This bar links the hip and knee drives of an exoskeleton's left leg and sets thigh length. Datum: hip axis; x to the knee, y rearward, z outward.

Hip housing: flat at z 52 between walls at y -65 and -25, which end at x 191.5; M6 threads at x 144, 164.5 and 185, y -55.5. The outer two screws also clamp a cover at z 75 through spacers 12 across, 20 long. Wires emerge at x 112 in a 19 mm bush.

Knee housing: a channel, y -65 to -25 and z 52 to 72, from 191.5 to 86.5 mm short of the knee axis, which is set 390 to 490 mm from the hip. An M6 stud enters from the front at z 62, 180 mm short of the knee. It pulls a nut 30 x 13.4 x 6 with teeth 12 x 3.85 at 10 mm either side, and needs 1.2 mm to release.

The knee's wires run inside, in a 23.7 x 13.4 duct. Staff read the length where the bar shows between two covers at z 75: the hip's ends at x 244, the knee's 145 mm short of the knee axis, with a window at y -53 to -29 that runs on to 85 mm. Load: 110 N m about the joint axis, plus twist. Yearly: 60.

Clamp nut and wires both need the inside, and a slot for the stud would ruin a single tube's stiffness in twist. So I extrude 6061 with two cells. The front one, 7.7 mm deep, takes the nut's 6 mm, its 1.2 mm release and 0.5 mm of room. Behind a 2 mm web, the 24.3 x 14 mm rear cell stays closed between the drives and takes the twist and the duct.

Front and outer face are milled to 39.8 x 19.8 mm for 0.2 mm of play, then hard anodised for sliding. Thirteen cross slots at 10 mm pitch receive the teeth. At one of them 110 N m gives about 50 MPa.

The bar runs from x 130, clear of the bush, to 385, so 86.5 mm stays in the channel at the longest setting. Holes of 12.3 mm let spacers and screw head down to the 3 mm inner wall. Engraved lines mark every 10 mm, but they are all alike, and staff couldn't read the length from them alone. So 400 to 490 are engraved 3 mm high beside the ten lines from x 251 to 341, in straight strokes 0.4 mm wide that keep three digits within y -60 to -54. The last figure clear of the knee's cover is the length: it ends 2.5 mm short of the cover's edge, and the next begins 4.5 mm under it. At 390 none shows.

The part in FreeCAD (millimetres):

```python
"""Left thigh bar. Two-cell tube, bolted to the hip drive and sliding in the knee drive; the knee's loom runs through it from end to end."""

import FreeCAD as App
import Part
from FreeCAD import Vector

THIGH = 470
THIGH_RANGE = (390, 490)
CLEAR = {2.5: 2.9, 3: 3.4, 4: 4.5, 5: 5.5, 6: 6.6}
BAR_BOLTS = [(144, -55.5), (185, -55.5)]
BAR_KEEPER = [(164.5, -55.5)]  # holds the leg while the cover is off
DECK_TOP = 52
BAR_FRONT, BAR_W, BAR_H, BAR_WALL, BAR_PLAY = -65, 40, 20, 3, 0.2
BAR_REAR, BAR_MID_Z = BAR_FRONT + BAR_W, DECK_TOP + BAR_H / 2
BAR_START, BAR_END = 130, THIGH - 85
SCALE_START, SCALE_STEP, SCALE_TICKS, SCALE_Y, TICK_W, TICK_DEPTH = 251, 10, 14, (-49, -31), 2, 0.4
FIGURE_Y, FIGURE_W, FIGURE_H, FIGURE_PITCH, STROKE_W = -57, 1.6, 3, 2.2, 0.4  # width and height of one digit
# Seven strokes make up all digits: the place of each, across and up from the digit's middle, and the digits that have it
FIGURE_STROKES = [(0, 1, "02356789"), (0, 0, "2345689"), (0, -1, "0235689"),
                  (-1, 0.5, "045689"), (1, 0.5, "01234789"), (-1, -0.5, "0268"), (1, -0.5, "013456789")]
THIGH_LEVER_X = 180
CLAMP_NUT_T = 6
INDEX_L = 12.5
INDEX_W = 4
CAM_STROKE = 1.2
BAR_WEB, BAR_R, NUT_ROOM = 2, 0.4, 0.5
NUT_CELL = [BAR_FRONT - BAR_PLAY + BAR_WALL + deep for deep in (0, CLAMP_NUT_T + CAM_STROKE + NUT_ROOM)]
LOOM_CELL = [NUT_CELL[1] + BAR_WEB, BAR_REAR - BAR_PLAY - BAR_WALL]
THRUST_D = 12


def toward(a, b, distance):
    """The point that lies distance from a on the way to b."""
    return a + (b - a).normalize() * distance


def rounded_bar(y0, y1, z0, z1, r):
    """A bar along x, with its four long edges rounded."""
    box = Part.makeBox(BAR_END - BAR_START, y1 - y0, z1 - z0, Vector(BAR_START, y0, z0))
    long_edges = [e for e in box.Edges if e.BoundBox.XLength > (BAR_END - BAR_START) / 2]
    return box.makeFillet(r, long_edges)


def slot(a, b, width, depth):
    """A slot with its end centres at a and b, sunk to depth below them."""
    a, b = a - Vector(0, 0, depth), b - Vector(0, 0, depth)
    end = (b - a).normalize() * (width / 2)
    side = Vector(-end.y, end.x, 0)
    outline = Part.Wire([
        Part.LineSegment(a - side, b - side).toShape(),
        Part.Arc(b - side, b + end, b + side).toShape(),
        Part.LineSegment(b + side, a + side).toShape(),
        Part.Arc(a + side, a - end, a - side).toShape(),
    ])
    return Part.Face(outline).extrude(Vector(0, 0, depth))


def stud_slot(a, b, depth):
    """A slot whose ends stop an M6 stud at a and at b."""
    short = (CLEAR[6] - 6) / 2
    return slot(toward(a, b, short), toward(b, a, short), CLEAR[6], depth)


def holes(points, d, z0, z1):
    return [Part.makeCylinder(d / 2, z1 - z0, Vector(x, y, z0)) for x, y in points]


def thigh_bar_profile():
    """As extruded. The stud's slot opens only the nut's cell; the loom's cell stays a closed tube, and carries the twist"""
    outer = rounded_bar(BAR_FRONT - BAR_PLAY, BAR_REAR - BAR_PLAY, DECK_TOP, DECK_TOP + BAR_H, BAR_R)
    cells = [rounded_bar(*cell, DECK_TOP + BAR_WALL, DECK_TOP + BAR_H - BAR_WALL, BAR_R)
             for cell in (NUT_CELL, LOOM_CELL)]
    return outer.cut(cells)


hand = 1

face = DECK_TOP + BAR_H - BAR_PLAY

# the front and the outer face are skimmed to give the play
bar = thigh_bar_profile().common(Part.makeBox(BAR_END - BAR_START, BAR_W, face, Vector(BAR_START, BAR_FRONT, 0)))
bar = bar.cut(holes(BAR_BOLTS + BAR_KEEPER, CLEAR[6], DECK_TOP, face))
bar = bar.cut(holes(BAR_BOLTS + BAR_KEEPER, THRUST_D + 0.3, DECK_TOP + BAR_WALL, face))
bar = bar.removeSplitter()

# drawn flat, then stood up against the front
stud = stud_slot(*[Vector(length - THIGH_LEVER_X, BAR_MID_Z, 0) for length in THIGH_RANGE], BAR_WALL)
index_count = (THIGH_RANGE[1] - THIGH_RANGE[0]) // SCALE_STEP + 3
index_reach = (INDEX_L - INDEX_W) / 2
rack = []  # index rack
for k in range(index_count):
    x = sum(THIGH_RANGE) / 2 - THIGH_LEVER_X + (k - (index_count - 1) / 2) * SCALE_STEP
    rack.append(slot(Vector(x, BAR_MID_Z - index_reach, 0), Vector(x, BAR_MID_Z + index_reach, 0), INDEX_W, BAR_WALL))
front = App.Placement(Vector(0, BAR_FRONT, 0), App.Rotation(Vector(1, 0, 0), 90))
bar = bar.cut(stud.multiFuse(rack).transformed(front.toMatrix())).removeSplitter()

# length scale
marks = [slot(*[Vector(SCALE_START + k * SCALE_STEP, y, face) for y in SCALE_Y], TICK_W, TICK_DEPTH)
         for k in range(SCALE_TICKS)]
for across, up, digits in FIGURE_STROKES:  # lengths, upright on a standing leg; hand saves the mirrored bar from mirror writing
    if across:
        size_x, size_y = (FIGURE_H + STROKE_W) / 2, STROKE_W
    else:
        size_x, size_y = STROKE_W, FIGURE_W
    for k, length in enumerate(range(THIGH_RANGE[0] + SCALE_STEP, THIGH_RANGE[1] + 1, SCALE_STEP)):
        for n, digit in enumerate(str(length)):
            if digit in digits:
                x = SCALE_START + k * SCALE_STEP - up * (FIGURE_H - STROKE_W) / 2
                y = FIGURE_Y + hand * ((n - 1) * FIGURE_PITCH + across * (FIGURE_W - STROKE_W) / 2)
                marks.append(Part.makeBox(size_x, size_y, TICK_DEPTH,
                                          Vector(x - size_x / 2, y - size_y / 2, face - TICK_DEPTH)))
bar = bar.cut(marks).removeSplitter()

result = bar if hand > 0 else bar.mirror(Vector(0, 0, 0), Vector(0, 1, 0))
Part.show(result)
```
